- Fills the gap between a wheel bearing's housing and an upright pad on a welded cart frame, so that the wheel can be set square to the track.
- Gap: 1.5 to 5 depending on the weld, nominally 3.
- Datum: the axle's height and the housing's middle plane.
- Housing face: 90 wide, flat from 150 below the axle to 95 above.
- Pad: 100 wide, from 150 below to 105 above.
- Two M20 bolts clamp the joint, 130 below the axle and 26 each side of the middle.
- Load: up to 8 kN along the cart, when one driven wheel takes the whole starting pull.
- Floor dust and damp.
- Eight places on each cart, 320 a year.

The housing should bear on the shim over its whole flat face, or the bolts would bend it. So the outline copies that face: 90 wide and 245 high, with 5 mm corners for handling. Over that area 8 kN is only 0.4 MPa, and mild steel is ample.

Laser-cut S235 sheet, zinc plated against damp, makes a flat leaf without tooling. The nominal leaf is 3.04 thick, and the same outline can be cut from other sheet to make up the pack.

Two 22 holes clear the M20 bolts. I keep them closed rather than open slots, so a leaf cannot creep out under vibration. The price is that both bolts must come out to change one, which is acceptable because alignment is done once, at assembly.

The part in OpenSCAD (millimetres):

```openscad
// Side shim. Sets a wheel square to the track.

$fn = 96;

SHIM_T = 3.04;
HOUSING_W = 90;
FACE = 125;
EAR = 150;
CORNER = 30;
EAR_BOLT = 130;
EAR_PITCH = 52;
CLEAR_20 = 22;
ROUND = 5;

PAD_HOLES = [for (s = [-1, 1]) [s * EAR_PITCH / 2, -EAR_BOLT]];

module outline() {
    offset(r = ROUND) offset(delta = -ROUND)
        translate([-HOUSING_W / 2, -EAR])
            square([HOUSING_W, EAR + FACE - CORNER]);
}

// A flat piece about its middle plane.
linear_extrude(height = SHIM_T, center = true)
    difference() {
        outline();
        for (p = PAD_HOLES)
            translate(p) circle(d = CLEAR_20);
    }
```
